- Purpose: back an upright seam in a sheet cabinet, between a fixed wall and a removable cover, and hold the cover's edge.
- Both sheets are 2 mm thick and lie flush, with a 2 mm gap between them. The seam is 1,052 high.
- The fixed side may be welded. The cover is held by two M4 screws from outside, 14 from the seam's middle and 454 above and below mid-height.
- Nobody can reach behind once the cabinet is closed.
- Inside, a 2 mm floor and a 2 mm top sheet meet the wall at the seam's ends.
- Someone may lean on the cover: 200 N at one screw.
- Four seams per station, left and right, front and rear: 800 a year.

Four seams with the same screw spacing should need only one piece. The two holes lie equally far above and below the middle, so the strip can be turned end for end to suit either hand.

It is a flat laser-cut strip of DC01, 50 wide and 3 thick. That puts 24 mm behind each sheet: one half is welded to the wall, and the other carries the cover. Its length of 1,030 keeps it 9 mm clear of the floor and top sheets.

The holes are 5.4, for M4 clinch nuts, since nobody can hold a nut inside. They sit 11 mm from the strip's edge.

With 200 N at one screw, 15 mm beyond the wall's edge, and about 50 mm of strip sharing it, the stress is 3,000 / 75 = 40 MPa.

The model, in FreeCAD:

```python
"""Backing strip, lying flat: Y runs along the seam, and the origin is at the seam's middle, at mid-height. The cover's screws go into the half toward -X.

COVER_SCREWS has their places in the station, with z from the floor; the program takes them from the strip's middle.
"""

import FreeCAD as App
import Part
from FreeCAD import Vector

CLINCH = {4: (5.4, 7.9, 2), 5: (6.4, 8.7, 2), 6: (8.7, 11, 4)}  # self-clinching nuts: hole, body, height
FRAME_Z = 25
FRAME_H = 120
DECK = 3
FRAME_TOP = FRAME_Z + FRAME_H
DECK_Z = FRAME_TOP + DECK
CAB_TOP = 1200
SEAM = 125
STRIP = (50, 1030, 3)  # behind the seams
COVER_SCREWS = [(y, z) for y in (-111, 111) for z in (220, 1128)]

middle = (DECK_Z + CAB_TOP) / 2
part = Part.makeBox(*STRIP, Vector(-STRIP[0] / 2, -STRIP[1] / 2, 0))
holes = [
    Part.makeCylinder(CLINCH[4][0] / 2, STRIP[2], Vector(y - SEAM, z - middle, 0))
    for y, z in COVER_SCREWS
    if y > 0
]

result = part.cut(holes)
Part.show(result)
```
